The drive belt of a camera slider ends in the carriage, once from each side. I need the piece that holds a belt end and lets us set the tension.

Datum: the rail's inner face, and the rail's mid-height. The belt is GT2, 2 mm pitch, 4 mm wide, its lower edge at height 3.9. It runs inside a groove in the rail, from height 2.9 to 8.2 and at least 4.4 mm deep; its pitch line is 1.4 mm deep and its teeth face the carriage. It must go in from above.

The carriage offers a flat face at height 3.1 with an M2.5 thread, 8 mm from the rail. An M3 set screw pushes along the belt, also 8 mm from the rail, at height 1.6. Between them and the rail stands the carriage's skirt, with its inside 1.8 mm from the rail and an opening 17 mm long. Below, there is room down to -3.

Allow 4 mm of take-up. Tension is 12 N, and a shove can raise it to 62 N. Quantity: 8,000 a year.

The belt pulls in the groove and the screw pushes 9.4 mm away from it, so 62 N tries to twist the piece with 0.58 Nm. I therefore make the tab 24 mm long, more than the 17 mm opening. The end away from the set screw bears on the skirt and the slot's edge on the M2.5 screw, with about 50 N each at mid-travel, and the two keep it straight. It is 3 mm thick, in glass-filled nylon.

The jaw is 12 mm long and holds five whole belt teeth, with half a pocket more at each end. At 62 N each whole tooth carries about 12 N. The slit is open at the top, so the belt drops in, and its depth matches the belt's 4 mm. The jaw stands from height 3.1 to 7.9 and clears the rail's groove by 0.2 mm below and 0.3 mm above.

A slot 2.8 mm wide lets the piece slide 4 mm under its M2.5 screw, which then locks it.

Moulding gives the tooth pockets at no extra cost, and the part line on top of the tab keeps flash away from them.

The model, in CadQuery:

```python
"""Belt clamp. A slotted tab, which the skirt and the screw keep straight, and a toothed slit that takes the belt from above before the carriage enters the frame.

X runs along the belt. The rail's inner face lies at y = -48, its mid-height at z = 0."""

import cadquery as cq

RAIL_Y = 48
PITCH, BELT_W, BELT_Z, BELT_Y = 2, 4, 3.9, 49.4
BELT_BACK = 0.38
FLANGE_T = 0.8
FLANGE_Z = BELT_Z - FLANGE_T
CLAMP_L = 12
CLAMP_TAB = 24
CLAMP_T = 3
CLAMP_SCREW_Y = -40
CLAMP_TRAVEL = 4


def level(z, y=0):
    return cq.Workplane("XY", origin=(0, y, z))


top, back = BELT_Z + BELT_W, -BELT_Y - BELT_BACK - 0.02

tab = (
    level(FLANGE_Z - CLAMP_T, CLAMP_SCREW_Y - 1.1)
    .rect(CLAMP_TAB, 9.4)
    .extrude(CLAMP_T)
    .edges("|Z")
    .fillet(0.5)
)
neck = level(FLANGE_Z - CLAMP_T, 2 - RAIL_Y).rect(CLAMP_L, 3.2).extrude(CLAMP_T)
jaw = level(FLANGE_Z, -RAIL_Y - 0.75).rect(CLAMP_L, 5.1).extrude(top - FLANGE_Z, taper=0.6)

slit = level(BELT_Z, back + 0.45).rect(CLAMP_L + 2, 0.9).extrude(BELT_W)
# GT2 teeth
teeth = level(BELT_Z, 0.42 - BELT_Y).rarray(PITCH, 1, 7, 1).circle(0.62).extrude(BELT_W)
slot = level(FLANGE_Z, CLAMP_SCREW_Y).slot2D(CLAMP_TRAVEL + 2.8, 2.8).extrude(-CLAMP_T)

result = tab.union(neck).union(jaw).cut(slit).cut(teeth).cut(slot)
```
